A rover's computer and power converters stand on a flat tray, 550 x 368 mm with 3 mm corners, on its deck. They need a light, weatherproof cover that lifts off.

Datum: the tray's front left corner, top face; x to the rear, y to the right, in mm.

- Computer: x 252 to 508, y 58 to 228, 97 high.
- Converters and fan: x 112 to 495, y 250 to 330, up to 32 high.
- Terminals: x 94 to 176, y 171 to 201, 24 high.
- Circuit board: x 130 to 240, y 43 to 113.
- Leads come up through an opening at x 38 to 78, y 122 to 250, and run up to 80 high.
- M4 threads in the tray: x 20, 280 and 534, at y 6 and y 362.
- Nothing may pass the tray's outline or rise above 300.
- Sun, rain, twigs.
- Two a year.

Two covers a year can't pay for an injection mould, and a shell this size is slow to print. Vacuum forming needs one raised tool. ASA sheet keeps its colour and strength in the sun.

Forming sets the shape. The walls lean 10 degrees so that the shell leaves the tool, and the main body has 70 mm corners and a 26 mm top edge so that the sheet doesn't thin out there. The sheet must start at 6 mm: forming stretches the 0.20 m2 within the tray's outline to about 0.46 m2, which leaves 2.6 mm on average. The program draws 2.65 mm all over; the real top is thicker, and the walls thin toward the foot.

The main body, 474 x 337 mm at its foot and 228 high, covers the computer with about 130 mm of air above it. A lower nose, 165 high, reaches forward over the lead opening, and an 8 mm radius blends the two.

The rim is a flat flange, trimmed after forming to 1 mm inside the tray's outline. Six 6.5 mm holes in it match the tray's threads.

Sun, rain and the tray's outline set the rim:

- Holes of 4.5 mm would be too tight for the sun. Warmed by 45 K, the ASA outgrows the aluminium tray by 625 x 45 x (95 - 23) / 1,000,000 = 2.0 mm between screws at opposite corners, and 4.5 mm holes allow 0.5 mm. The 6.5 mm holes allow 2.5 mm, and a 10 mm washer under each head covers them.
- A bare flange would let rain creep in between screws up to 356 mm apart. A soft closed-cell foam strip is stuck under it all round, 3 mm thick, 8 mm wide at front and rear and 11 mm along the sides. M4 x 10 screws squeeze it to 2 mm, which leaves over 4 mm of each for the tray's threads. A nylon patch on their threads holds them there, no tighter, so that the rim can slide as it warms; liquid thread locker could crack the ASA.
- A square rim of the tray's full size would pass the tray's corners by 1.2 mm, and in the sun each end by 275 x 45 x (95 - 23) / 1,000,000 = 0.9 mm. So the rim has 3 mm corners and is 1 mm smaller all round. Centre its holes on the screws when fitting it.

CAD program (FreeCAD, mm):

```python
"""Cover. The rim's underside is z = 0, and lies on foam squeezed to 2 mm. The tray's front left corner, the brief's datum, is at x = -100, y = -228, z = -2."""

import math

import FreeCAD as App
import Part
from FreeCAD import Vector

RIM_X, RIM_Y, RIM_CORNER = (-99, 449), (-227, 139), 3  # 1 inside the tray's outline: room to grow in the sun
COVER_X, COVER_Y, COVER_H, COVER_CORNER, COVER_EDGE = (-36, 438), (-212, 125), 228, 70, 26
NOSE_X, NOSE_Y, NOSE_H, NOSE_CORNER, NOSE_EDGE = (-88, 120), (-135, 50), 165, 52, 18
COVER_DRAFT, COVER_T, COVER_BLEND, COVER_FOOT = 10, 2.65, 8, 4
COVER_SCREWS = [(x, y) for x in (-80, 180, 434) for y in (-222, 134)]
COVER_HOLE = 6.5  # for M4 screws: the ASA outgrows the tray by 2.0 between opposite corners


def outline(x, y, z, corner, inset=0):
    """A rounded rectangle between two spans at height z, drawn in by inset."""
    x0, x1 = x[0] + inset, x[1] - inset
    y0, y1 = y[0] + inset, y[1] - inset
    r = corner - inset
    up = Vector(0, 0, 1)
    return Part.Wire([
        Part.makeLine(Vector(x0 + r, y0, z), Vector(x1 - r, y0, z)),
        Part.makeCircle(r, Vector(x1 - r, y0 + r, z), up, 270, 360),
        Part.makeLine(Vector(x1, y0 + r, z), Vector(x1, y1 - r, z)),
        Part.makeCircle(r, Vector(x1 - r, y1 - r, z), up, 0, 90),
        Part.makeLine(Vector(x1 - r, y1, z), Vector(x0 + r, y1, z)),
        Part.makeCircle(r, Vector(x0 + r, y1 - r, z), up, 90, 180),
        Part.makeLine(Vector(x0, y1 - r, z), Vector(x0, y0 + r, z)),
        Part.makeCircle(r, Vector(x0 + r, y0 + r, z), up, 180, 270),
    ])


def block(x, y, z, corner):
    """A block between three spans, its upright edges rounded by corner."""
    return Part.Face(outline(x, y, z[0], corner)).extrude(Vector(0, 0, z[1] - z[0]))


def tapered_box(x, y, height, corner, edge, inset):
    top = height - inset
    lean = top * math.tan(math.radians(COVER_DRAFT))
    box = Part.makeLoft([outline(x, y, 0, corner, inset), outline(x, y, top, corner, inset + lean)], True, True)
    return box.makeFillet(edge - inset, [e for e in box.Edges if abs(e.CenterOfMass.z - top) < 1e-3])


def cover_form(inset, base):
    """The cover's outside (inset 0) or the tool that it is drawn over, on a slab that spans base."""
    main = tapered_box(COVER_X, COVER_Y, COVER_H, COVER_CORNER, COVER_EDGE, inset)
    nose = tapered_box(NOSE_X, NOSE_Y, NOSE_H, NOSE_CORNER, NOSE_EDGE, inset)
    form = main.fuse(nose).removeSplitter()

    # the nose meets the main box on its left wall only
    slope = math.tan(math.radians(COVER_DRAFT))
    seam = []
    for e in form.Edges:
        c = e.CenterOfMass
        on_wall = abs(c.x - (COVER_X[0] + inset + c.z * slope)) < 0.01
        if on_wall and 1 < c.z < NOSE_H + 1 and NOSE_Y[0] < c.y < NOSE_Y[1]:
            seam.append(e)
    form = form.makeFillet(COVER_BLEND + inset, seam)

    form = form.fuse(block(RIM_X, RIM_Y, base, RIM_CORNER)).removeSplitter()
    flange = [f for f in form.Faces if abs(f.CenterOfMass.z - base[1]) < 1e-3][0]
    foot = [w for w in flange.Wires if not w.isSame(flange.OuterWire)][0]
    return form.makeFillet(COVER_FOOT + inset, foot.Edges)


cover = cover_form(0, (0, COVER_T))
cover = cover.cut(cover_form(COVER_T, (-1, 0)))
cover = cover.cut([Part.makeCylinder(COVER_HOLE / 2, COVER_T, Vector(x, y, 0)) for x, y in COVER_SCREWS])

result = cover.removeSplitter()
Part.show(result)
```
